- Joins the motor plate of a linear axis to its bearing plate and keeps both on the screw's axis, round a coupling.
- Distances run from the bearing plate's face toward the motor.
- Bearing plate, at 0: 40 mm bore, 2.5 mm deep; four M4 threads, 8.5 mm deep, on a 41 mm square.
- Motor plate, at 46 mm: spigot 35.96 mm across, 2 mm long; four M3 screws on a 43 mm circle, on the diagonals, reaching 6.7 mm past its face.
- Coupling: 30 mm across, from 10 to 45 mm. A ball-ended 2.5 mm key must reach its clamp screws from above, one at a time, at 15.5 and 39.5 mm, 10 mm to one side of the axis and the other.
- A cover rests on both flanks, 26.5 mm from the axis, with one M4 screw each at 23 mm, 8.5 mm below the axis.
- Load: 3 N m motor torque and a 1.5 kg motor.
- 1,000 a year, indoors.

The housing has to hold two round fits in line and let a key in. Its section hardly changes along its length, so I saw it from a hollow 6063 extrusion, 53 mm square, whose flanks meet the cover directly.

The 36 mm bore leaves 3 mm round the coupling and also takes the motor plate's spigot. At the other end a 39.96 mm spigot enters the bearing plate. Both are cut in one set-up, so they share an axis, and the part is then anodised.

Four M4 × 45 screws run the whole length from 8 mm deep counterbores and get 7 mm of thread. At 29 mm from the axis, 3 N m is only 26 N per screw.

The window is 30 × 24 mm. It reaches 3 mm past each clamp screw's line, but its 6 mm corners come within 1 mm of that line, so the key has to lean slightly. Its sides stay 1.7 mm clear of the upper M3 threads.

The part in build123d (millimetres):

```python
"""Coupling housing.

x runs from the motor plate's face (x = 0) to the bearing plate's (x = 46), against the brief's distances; z is up, with the screw's axis at z = 41.
"""

import math
from build123d import *

AXIS_Z = 41
PITCH = {3: 0.5, 4: 0.7, 6: 1.0}
CLEARANCE = {3: 3.4, 4: 4.5}
COUNTERBORE = {3: 6, 4: 7.5}
RUN_OUT = 3  # pitches drilled past a blind thread
DRILL_POINT = 118
HOUSING_L = 46
HOUSING_W, HOUSING_R, HOUSING_BORE = 53, 3, 36
SPIGOT_D, SPIGOT_L, SPIGOT_PLAY, SPIGOT_EDGE = 40, 2, 0.04, 0.3
TIE_OFFSET = 20.5
TIE_SINK = 8
TIE_SCREWS = [(a * TIE_OFFSET, AXIS_Z + b * TIE_OFFSET) for a, b in ((-1, -1), (1, -1), (1, 1), (-1, 1))]
WINDOW_L, WINDOW_W, WINDOW_R, WINDOW_X = 30, 24, 6, 18.5  # over the coupling's screws
FLANGE_PCD = 43
FLANGE_ANGLES = (45, 135, 225, 315)
FLANGE_TAP = 8
SHELL_SCREW_Z = 32.5


def oblong(length, width, radius, centre=(0, 0)):
    return [(centre[0] + a * length / 2, centre[1] + b * width / 2, radius) for a, b in ((1, -1), (1, 1), (-1, 1), (-1, -1))]


def on_circle(pcd, angles, centre=(0, AXIS_Z)):
    return [(centre[0] + pcd / 2 * math.cos(math.radians(a)), centre[1] + pcd / 2 * math.sin(math.radians(a))) for a in angles]


def sketch_of(corners):
    with BuildSketch() as sketch:
        Polygon(*[corner[:2] for corner in corners], align=None)
        for a, b, *radius in corners:
            if any(radius):
                fillet(sketch.vertices().sort_by_distance((a, b, 0))[0], radius[0])
    return sketch.sketch


def section_at(x, corners):
    return Plane.YZ.offset(x) * sketch_of(corners)


HOUSING_OUTLINE = oblong(HOUSING_W, HOUSING_W, HOUSING_R, (0, AXIS_Z))


def turned(*corners):
    """A solid of revolution about z through (diameter, z) corners."""
    return Solid.revolve(Face(Wire.make_polygon([(d / 2, 0, z) for d, z in corners])), 360, Axis.Z)


def point_of(d):
    return d / 2 / math.tan(math.radians(DRILL_POINT / 2))


def plain(d, depth, chamfer=0):
    mouth = [(d + 2 * chamfer, 0), (d, -chamfer)] if chamfer else [(d, 0)]
    return turned((0, 0), *mouth, (d, -depth), (0, -depth))


def drilled(d, depth):
    return turned((0, 0), (d, 0), (d, -depth), (0, -depth - point_of(d)))


def tapped(size, depth, chamfer=0):
    return plain(size, depth, chamfer) + drilled(size - PITCH[size], depth + RUN_OUT * PITCH[size])


def counterbored(size, sink, depth):
    return plain(COUNTERBORE[size], sink) + plain(CLEARANCE[size], depth)


def holes(hole, plane, places):
    with Locations(plane), Locations(*places):
        add(hole, mode=Mode.SUBTRACT)


def end_face(x, way):
    """Looks along way * x; places on it are (way * y, z)."""
    return Plane((x, 0, 0), (0, way, 0), (way, 0, 0))


def flank(y, x=0):
    """Looks outward at y; places on it are (along, z) from x."""
    side = math.copysign(1, y)
    return Plane((x, y, 0), (-side, 0, 0), (0, side, 0))


def spigot(bore, x):
    """Centres a piece in the next one's bore; it points toward the bearing plate."""
    d = bore - SPIGOT_PLAY
    with Locations(end_face(x, 1)), Locations((0, AXIS_Z)):
        add(turned((0, 0), (d, 0), (d, SPIGOT_L - SPIGOT_EDGE), (d - 2 * SPIGOT_EDGE, SPIGOT_L), (0, SPIGOT_L)))


with BuildPart() as housing:
    extrude(section_at(0, HOUSING_OUTLINE), HOUSING_L)
    spigot(SPIGOT_D, HOUSING_L)
    holes(plain(HOUSING_BORE, HOUSING_L + SPIGOT_L, SPIGOT_EDGE), end_face(0, -1), [(0, AXIS_Z)])
    holes(counterbored(4, TIE_SINK, HOUSING_L), end_face(0, -1), TIE_SCREWS)
    holes(tapped(3, FLANGE_TAP), end_face(0, -1), on_circle(FLANGE_PCD, FLANGE_ANGLES))
    extrude(Plane.XY.offset(AXIS_Z) * sketch_of(oblong(WINDOW_L, WINDOW_W, WINDOW_R, (WINDOW_X, 0))), HOUSING_W, mode=Mode.SUBTRACT)
    for side in (-1, 1):
        holes(plain(4, HOUSING_W / 2), flank(side * HOUSING_W / 2, HOUSING_L / 2), [(0, SHELL_SCREW_Z)])

result = housing.part
```
